A robot's column turns on a spindle in two ball bearings, and the upper one needs keeping in its seat. Measure from the spindle's axis and from the machined pad, z = 0.

The bearing is a 6008, 40 x 68 x 15 mm, its top face level with the pad. The pad is 112 mm across, with four M4 threads on a 76.4 mm circle. Just above, from z = 1.5, the spindle widens to a flange 60 mm across that turns with the column; dust should find no easy way in beside it. A sensor stands on the pad from a radius of 47.5 mm outward. If the arm presses down on something, or someone lifts the robot by its column, the bearing pulls up with about 150 N. Dry air, 150 pieces a year.

A flat ring does both jobs. Its outer part is screwed to the pad and its inner edge covers the bearing's outer ring.

The bore is 61 mm. That laps 3.5 mm over the 68 mm bearing, and it leaves 0.5 mm all round the turning 60 mm flange, a narrow running gap that keeps dust out without a rubbing seal. The outside is 90 mm, which stays 2.5 mm clear of the sensor and still leaves about 2 mm of metal outside the screw heads.

Four countersunk M4 screws share 150 N, under 40 N each, so strength doesn't set the thickness. The heads do: their countersinks go 2.2 mm deep, and 3.04 mm plate leaves 0.8 mm of straight hole beneath. I use mild steel S235, laser-cut, countersunk and blackened.

The model, in CadQuery:

```python
"""Bearing retainer."""

import cadquery as cq

CLEAR = {1.6: 1.8, 2: 2.4, 2.5: 2.9, 3: 3.4, 4: 4.5, 5: 5.5, 6: 6.6}
COUNTERSINK = {2.5: 4.7, 3: 5.6, 4: 8.96, 5: 11.2}  # ISO 7046 up to M3, ISO 10642 above
R_BEARING = (40, 68, 15)  # 6008
RETAINER_D, RETAINER_BORE, STEEL_T = 90, 61, 3.04

retainer = (
    cq.Workplane("XY")
    .circle(RETAINER_D / 2)
    .circle(RETAINER_BORE / 2)
    .extrude(STEEL_T)
    .faces(">Z")
    .workplane(origin=(0, 0, STEEL_T))
    .polarArray((R_BEARING[1] + 8.4) / 2, 45, 360, 4)
    .cskHole(CLEAR[4], COUNTERSINK[4], 90)
)

result = retainer
```
